A robot's swing arms turn on fixed shafts, and each shaft end needs a bracket on the frame. That bracket is your part: four a robot, 120 a year.

Take the shaft's axis as datum. The shaft is 15.875 mm in diameter, with an M10 thread in its end; a screw through your part clamps it endwise against a 30 mm shim. The frame member to weld to is a 38.1 mm square tube with 3 mm corner radii. Its near face is 30.95 mm from the axis, and its middle lies 7 mm above it.

With the dampers on their buffers, each bracket sees 1.1 kN upward. Driving adds 0.3 kN along the robot, and a cross slope up to 0.3 kN along the shaft. The arm must drop out downward once the screws are removed. Wet, gritty surroundings.

This is a short cantilever with one hole, so a flat plate does it: laser-cut S235, 6.35 mm thick, welded by its foot.

The foot is 32 mm high and centred on the tube, 7 mm above the hole. That keeps the weld 3 mm inside each edge of the tube, on the flat and off the corner radii. Upward load bends the foot with 1.1 kN x 31 mm = 34 N m, or 31 MPa. Load along the shaft bends the plate the weak way: 0.3 kN x 31 mm gives 43 MPa. The two together stay far below the yield of 235, so no gusset is needed.

Round the hole the plate narrows to 28 mm with rounded corners. The hole is 10.5 mm, which lets the M10 screw find the shaft after welding. The plate has no handed feature, so one cut part serves all four places.

The model, in build123d:

```python
"""Pivot lug."""

from math import radians, sin, tan
from build123d import *

CUT = Mode.SUBTRACT
THICK = 6.35
TUBE = 38.1
LOW_Z = 159
CROSS_X = (-690, -270)
PIVOT_Z, PIVOT_X = 152, {"front": -740, "rear": -220}


def outline(points):
    """A sketch through corners (u, v), or (u, v, radius) where they are rounded."""
    spots, ends, edges = [Vector(*p[:2]) for p in points], [], []
    for k, (here, point) in enumerate(zip(spots, points)):
        back, on = ((spots[j % len(spots)] - here).normalized() for j in (k - 1, k + 1))
        half, r = radians(back.get_angle(on) / 2), point[2] if len(point) > 2 else 0
        ends.append((here + back * (r / tan(half)), here + on * (r / tan(half))))
        if r:
            edges.append(Edge.make_three_point_arc(ends[-1][0], here + (back + on).normalized() * (r / sin(half) - r), ends[-1][1]))
    edges += [Edge.make_line(a[1], b[0]) for a, b in zip(ends, ends[1:] + ends[:1])]
    face = Face(Wire(edges))
    return face if face.normal_at().Z > 0 else -face


def prism(sketch, plane, depth, mode=Mode.ADD, taper=0):
    extrude(plane * sketch, amount=depth, taper=taper, mode=mode)


def rods(plane, points, d, depth, mode=Mode.ADD):
    """Cylinders that stand on a plane; a negative depth goes behind it."""
    way = plane.z_dir if depth > 0 else -plane.z_dir
    add([Solid.make_cylinder(d / 2, abs(depth), Plane(plane.from_local_coords(p), z_dir=way)) for p in points], mode=mode)


def holes(plane, points, d, depth):
    rods(plane, points, d, depth, CUT)


def lug(reach, foot, r, hole, t):
    """A plate with its hole at the origin and its foot, from y0 to y1, at x = -reach."""
    with BuildPart() as p:
        prism(outline([(-reach, foot[0]), (r, -r, r - 2), (r, r, r - 2), (-reach, foot[1])]), Plane.XY, t)
        holes(Plane.XY, [(0, 0)], hole, t)
    return p.part


rise = LOW_Z - PIVOT_Z

result = lug(PIVOT_X["rear"] - CROSS_X[1] - TUBE / 2, (rise - 16, rise + 16), 14, 10.5, THICK)
```
